- A small slide that sets the length of a rigging line by hand and then holds under load.
- Line: braided cord, 0.5 mm on most lines and 0.8 mm on the hardest pulled.
- The line comes down to the slide, goes on round a fixed eye, and returns to end at the slide.
- Greatest pull: 70 N.
- At its closest, on the jib halyard, the slide's middle sits 16 mm from the eye.
- No tools on the water; wet fingers, sun and spray.
- Twelve to a boat, one boat a year: 12.

A flat plate with three holes in a row does this with no moving parts. The line zigzags through two holes, rounds the eye and comes back to a knot in the third. Under load the plate cocks and the cord jams; levelled by hand, it slides.

The holes are 1.4 mm, so 0.8 mm cord passes freely, and 4 mm apart. The plate is 13 x 5 x 2 mm, which leaves 1.8 mm of material beside and beyond the holes. Even if the whole 70 N crossed one hole's section, 3.6 x 2 mm, that would be 10 MPa, well within PA12. At 13 mm long it also stays clear of the nearest eye.

Twelve pieces don't pay for a mould, so they are printed in nylon powder. The corners are rounded to 2 mm.

The part in FreeCAD (millimetres):

```python
"""Bowsie."""

import FreeCAD as App
import Part
from FreeCAD import Vector

BOWSIE_LENGTH, BOWSIE_WIDTH, BOWSIE_THICK, BOWSIE_PITCH, BOWSIE_HOLE = 13, 5, 2, 4, 1.4

# The line zigzags through two holes, goes round its eye and comes back to a knot in the third; the load cocks the plate and locks it
plate = Part.makeBox(BOWSIE_WIDTH, BOWSIE_THICK, BOWSIE_LENGTH,
                     Vector(-BOWSIE_WIDTH / 2, -BOWSIE_THICK / 2, -BOWSIE_LENGTH / 2))
corners = [e for e in plate.Edges
           if abs(e.Vertexes[0].Y - e.Vertexes[-1].Y) > BOWSIE_THICK / 2]
plate = plate.makeFillet(2, corners)

holes = [Part.makeCylinder(BOWSIE_HOLE / 2, BOWSIE_THICK + 2,
                           Vector(0, -BOWSIE_THICK / 2 - 1, i * BOWSIE_PITCH), Vector(0, 1, 0))
         for i in (-1, 0, 1)]

result = plate.cut(holes)
Part.show(result)
```
